A model loader's steel hopper hangs by its top edge on a coupler plate, and this part, fixed low on the hopper's back wall, is what two screws lock on to. Heights count up the wall from the level of the skids' undersides, which is 0.5 mm below the underside of the hopper's floor: the coupler plate, 98 mm wide and lying against the wall, starts at 7 mm, and the M4 screws come down 6.5 mm behind the wall, 45 mm either side of the middle, with 90-degree cone points whose apexes should stop at 4.9 mm. The coupler's outer ears stand 37.8 to 40.8 mm either side of the middle, and their lower edges slope down rearward, to 6.5 mm at 11 mm behind the wall. The screws must draw the hopper down and back against the coupler and hold about 20 N each when the machine reverses with its cutting edge caught; weight counts, since it hangs ahead of the tracks, and 200 are needed a year.

Ordinary holes would only locate the hopper, and it would rattle. Here the 3.6 mm holes sit 6.2 mm from the wall, 0.3 mm nearer than the screws. Each cone therefore touches only the far rim of its hole and wedges the ledge down and back.

The ledge is laser-cut from 3 mm mild steel and brazed to the hopper. Its top is at 6.4 mm, so 0.6 mm remains below the coupler plate and the hopper should hang by its top edge alone. The outer ears reach lower toward the rear: over the ledge's full depth of 11 mm only 0.13 mm would remain, which paint and brazing can use up. The inner flanks of both ends therefore slant past them. The taper starts 36 mm from the middle and the full depth 43 mm, so that the ledge is no more than 8.8 mm deep under the ears. That leaves 0.6 mm there too. A 45-degree cone that holds 20 N back also presses 20 N down. The cone touches 8 mm from the wall and at the ledge's top, 1.5 mm above its mid-plane, so both forces bend the ledge. On a strip 9 mm wide, which is an end's width where the cone touches, they stress it, with the pull itself, to about 15 MPa. Tightening can load it far more: at about 320 N down and as much back, which an M4 screw gives at some 0.25 N m, the ledge reaches the steel's yield point of 235 MPa. The screws are therefore turned only about 0.1 N m beyond the drag of their locking patches, which gives some 125 N and 93 MPa; the patches keep them from working loose.

The ends are 11 mm deep round the holes. Between them the bar narrows to 4 mm, because there it only ties the two ends together and gives a long brazed seam. It is 98 mm long, like the coupler.

The model, in FreeCAD:

```python
"""Hopper ledge.

x counts rearward from the hopper's back wall, y from the middle; z = 0 is the ledge's underside, at a height of 3.4 mm.
"""

import FreeCAD as App
import Part
from FreeCAD import Vector

SIDES = (-1, 1)
EAR_T = 3
COUPLER_HALF = 49
LATCH_Y = 45
LATCH_OUT = 6.5
LATCH_HOLE = 3.6
LATCH_DRAW = 0.3
LEDGE_WAIST = 4


def upright_edges(shape, x):
    """The vertical edges at x."""
    return [e for e in shape.Edges if e.BoundBox.ZLength > EAR_T / 2 and abs(e.CenterOfMass.x - x) < 0.01]


# The slanting flanks clear the coupler's outer ears
one = [(0, COUPLER_HALF), (LATCH_OUT + 4.5, COUPLER_HALF), (LATCH_OUT + 4.5, LATCH_Y - 2), (LEDGE_WAIST, LATCH_Y - 9)]
corners = [Vector(x, y, 0) for x, y in one] + [Vector(x, -y, 0) for x, y in one[::-1]]
part = Part.Face(Part.makePolygon(corners + corners[:1])).extrude(Vector(0, 0, EAR_T))
part = part.makeFillet(2, upright_edges(part, LATCH_OUT + 4.5))
part = part.makeFillet(3, upright_edges(part, LEDGE_WAIST))

for side in SIDES:
    part = part.cut(Part.makeCylinder(LATCH_HOLE / 2, EAR_T + 2, Vector(LATCH_OUT - LATCH_DRAW, side * LATCH_Y, -1)))

result = part
Part.show(result)
```
